Placement nozzles snap into this holder on the front of a hollow spindle, and are changed without tools. Datum: front face of the front bearing's inner ring, positive toward the nozzle.

- Inner ring: 7.6 mm across; the shield round it has an 8 mm hole as far as 1.5 mm
- Shaft: 4.99 mm across, ends at 14 mm; a 4.5 mm neck from 4.4 to 8 mm, with one flat 2 mm from the axis
- Nozzle: shank 6.99 mm across and 8 mm long behind a 9.5 mm shoulder; ball groove of 2.5 mm radius centred 3.6 mm behind the shoulder, root 6.2 mm
- Ball spring: silicone tube, 8 mm inside and 10 mm outside when free, stretched over the holder from 12.9 to 23.4 mm; it presses the balls inward
- Shoulder no further out than 26 mm, and true to the axis within 0.01 mm
- Everything passes a 20 mm bore
- Airtight on the shaft at 95 kPa vacuum
- 3 N pushing back from the tip; 500 rpm
- 1,500 a year

Shaft bore and nozzle socket must share one axis, so both are cut in one chucking from free-cutting steel, which is then blackened.

The body is 9.5 mm across, like the nozzle's shoulder. A 7 mm nose reaches through the shield and stops square on the inner ring, which takes the tip's push. The shoulder lands at 23.5 mm.

Three M3 set screws, 120 degrees apart, meet the shaft's neck. With three, the holder can be nudged true against a gauge before they are locked. Ahead of them a groove 6.6 mm across and 1.3 mm wide squeezes a 1 mm O-ring by about a fifth on the shaft.

The socket is 7 mm across and 8.5 mm deep, half a millimetre more than the shank, so the shoulder always seats first. Three 2.6 mm holes take 2.5 mm balls. With a nozzle in, a ball stands 0.3 mm into the socket. Each drill point leaves a lip, so the balls cannot fall in when the nozzle is out. The holes lie 0.5 mm behind the groove's centre, and the balls pull the nozzle home.

The part in build123d (millimetres):

```python
"""Nozzle holder.

z points to the nozzle; z = 0 is the back of the 9.5 mm body, 2 mm ahead of the brief's datum.
The X_ values count from a plane 1 mm behind that datum.
"""

from build123d import *

LEAD_IN = 0.3
EDGE_BREAK = 0.2
M3 = 3
DRILL_POINT = 0.3
FRONT_BEARING = (5, 7.6, 13, 4)
X_FRONT_BEARING = -3
SHAFT_D = 5
X_HOLDER, HOLDER_D, HOLDER_L, X_HOLDER_SCREW, HOLDER_SCREWS = 3, 9.5, 21.5, 7.2, 3
HOLDER_NOSE_D, HOLDER_NOSE_L = 7, X_HOLDER - X_FRONT_BEARING - FRONT_BEARING[3]  # stops square on the front inner ring
X_GLAND, GLAND_D, GLAND_W = 11.7, 6.6, 1.3  # squeezes its O-ring 20 % on the shaft, wherever the holder stands
X_BALLS = 20.4
BALLS = 3
BALL_HOLE = 2.6
BALL_HOLE_DEPTH = 1.25
SHANK_D = 7
SHANK_L = 8
SHANK_END_GAP = 0.5
UP = (Align.CENTER, Align.CENTER, Align.MIN)


def rod(d, z0, z1, mode=Mode.ADD):
    """A round step on the z axis of the piece being built."""
    with Locations((0, 0, min(z0, z1))):
        Cylinder(d / 2, abs(z1 - z0), align=UP, mode=mode)


def bore(d, z0, z1):
    rod(d, z0, z1, Mode.SUBTRACT)


def rims(part, *places):
    """The round edges about the z axis at each (diameter, z)."""
    rounds = part.edges().filter_by(GeomType.CIRCLE)
    return [e for d, z in places for e in rounds if abs(e.radius - d / 2) < 0.004 and (e.arc_center - Vector(0, 0, z)).length < 0.004]


def radial(r, angle, z=0):
    """A place at radius r whose z points away from the shaft."""
    return Rot(0, 0, angle) * Pos(r, 0, z) * Rot(0, 90, 0)


def spokes(count):
    return [360 * k / count for k in range(count)]


with BuildPart() as holder:
    rod(HOLDER_D, 0, HOLDER_L)
    rod(HOLDER_NOSE_D, -HOLDER_NOSE_L, 0)
    bore(SHAFT_D, -HOLDER_NOSE_L, HOLDER_L)
    bore(GLAND_D, X_GLAND - X_HOLDER, X_GLAND - X_HOLDER + GLAND_W)
    bore(SHANK_D, HOLDER_L - SHANK_L - SHANK_END_GAP, HOLDER_L)
    chamfer(rims(holder, (SHAFT_D, -HOLDER_NOSE_L), (SHANK_D, HOLDER_L)), LEAD_IN)
    chamfer(rims(holder, (HOLDER_NOSE_D, -HOLDER_NOSE_L), (HOLDER_D, 0), (HOLDER_D, HOLDER_L)), EDGE_BREAK)
    with Locations(*[radial(0, a, X_HOLDER_SCREW - X_HOLDER) for a in spokes(HOLDER_SCREWS)]):
        bore(M3, 0, HOLDER_D)
    point = DRILL_POINT * BALL_HOLE  # the drill's point leaves a lip that keeps each ball in
    with Locations(*[radial(HOLDER_D / 2 - BALL_HOLE_DEPTH - point, a, X_BALLS - X_HOLDER) for a in spokes(BALLS)]):
        Cone(0, BALL_HOLE / 2, point, align=UP, mode=Mode.SUBTRACT)
        bore(BALL_HOLE, point, HOLDER_D)

result = holder.part
```
